- Job: one of a pair of brackets that hold the rear lug of a gearmotor to a wooden baseboard in a motion simulator.
- Lug: 12 mm thick, with a bracket against each face. Its M8 bolt lies 54.5 mm above the board.
- Board: an M6 thread, 32 mm out from the lug's face and in line with the bolt.
- Room: the gear case hangs over the bracket. Over the 36 mm of length centred on the bolt, its lowest point is 68 mm above the board.
- Load: a pushrod pulls with up to 580 N, 74 mm to one side of the lug. This puts about 300 N sideways on the bolt, shared by the pair, and lifts one foot screw with up to 450 N. Both reverse constantly.
- Dry indoor use.
- 20 a year.

The bolt sits high above the board and is pushed sideways, so bending at the fold decides the thickness. Half of 300 N on a lever of 49.5 mm is 7.4 N m. A strip 36 wide and 5 thick has 150 mm³, which gives 50 MPa. The foot screw's 450 N, 27 mm from the upright, gives 12 N m or 81 MPa in the foot. S235 carries both.

Laser cutting and one fold need no special tool. The inside radius is 5 mm, equal to the thickness.

The upright is 67 mm high: that stays under the gear case and leaves 8 mm of steel above the bolt hole. The tightened bolt's grip keeps the motor from shifting as the load reverses. Its hole is 8.4 mm, close on the bolt, so that there is only about 0.4 mm of play to slip through if the bolt slackens. The screw's hole is 6.6 mm and takes up the board's tolerance. The foot runs to 58 mm, so its toe bears on the wood 26 mm beyond the screw. Two spare 5 mm holes are in the upright. Zinc plating is enough indoors.

The model, in CadQuery:

```python
"""Rear angle."""

import math
import cadquery as cq

BOARD_T = 18
SHAFT_Z, MOTOR_TILT = 120, 15
LUG_X = 44
LUG_Z = -61
ANGLE_T, ANGLE_W, ANGLE_R, ANGLE_SPARE = 5, 36, 5, 5
REAR_ANGLE = (67, 58, 32)  # upright, foot, place of the foot's screw
REAR_SPARES = [(24, -9), (30, 9)]
CLEAR = {4: 4.5, 6: 6.6, 8: 9, 10: 11}
SNUG = {8: 8.4, 12: 12.3}  # holes in which a bolt locates

# height of the rear lug on the tilted motor
tilt = math.radians(MOTOR_TILT)
REAR_LUG_Z = SHAFT_Z + LUG_X * math.sin(tilt) + LUG_Z * math.cos(tilt)


def angle(upright, foot, width, t, r, upright_holes, foot_holes):
    """Sheet bent square: the foot runs along x, the upright along z; holes are (place, y, diameter)."""
    body = (
        cq.Workplane("XZ")
        .polyline([(0, 0), (foot, 0), (foot, t), (t, t), (t, upright), (0, upright)])
        .close()
        .extrude(width / 2, both=True)
    )
    body = body.edges(cq.selectors.NearestToPointSelector((t, 0, t))).fillet(r)
    body = body.edges(cq.selectors.NearestToPointSelector((0, 0, 0))).fillet(r + t)
    for z, y, d in upright_holes:
        body = body.cut(cq.Workplane("YZ").center(y, z).circle(d / 2).extrude(1.5 * t, both=True))
    for x, y, d in foot_holes:
        body = body.cut(cq.Workplane("XY").center(x, y).circle(d / 2).extrude(1.5 * t, both=True))
    return body


REAR_ANGLE_HOLES = (
    [(REAR_LUG_Z - BOARD_T, 0, SNUG[8]), *[(z, y, ANGLE_SPARE) for z, y in REAR_SPARES]],
    [(REAR_ANGLE[2], 0, CLEAR[6])],
)

result = angle(*REAR_ANGLE[:2], ANGLE_W, ANGLE_T, ANGLE_R, *REAR_ANGLE_HOLES)
```
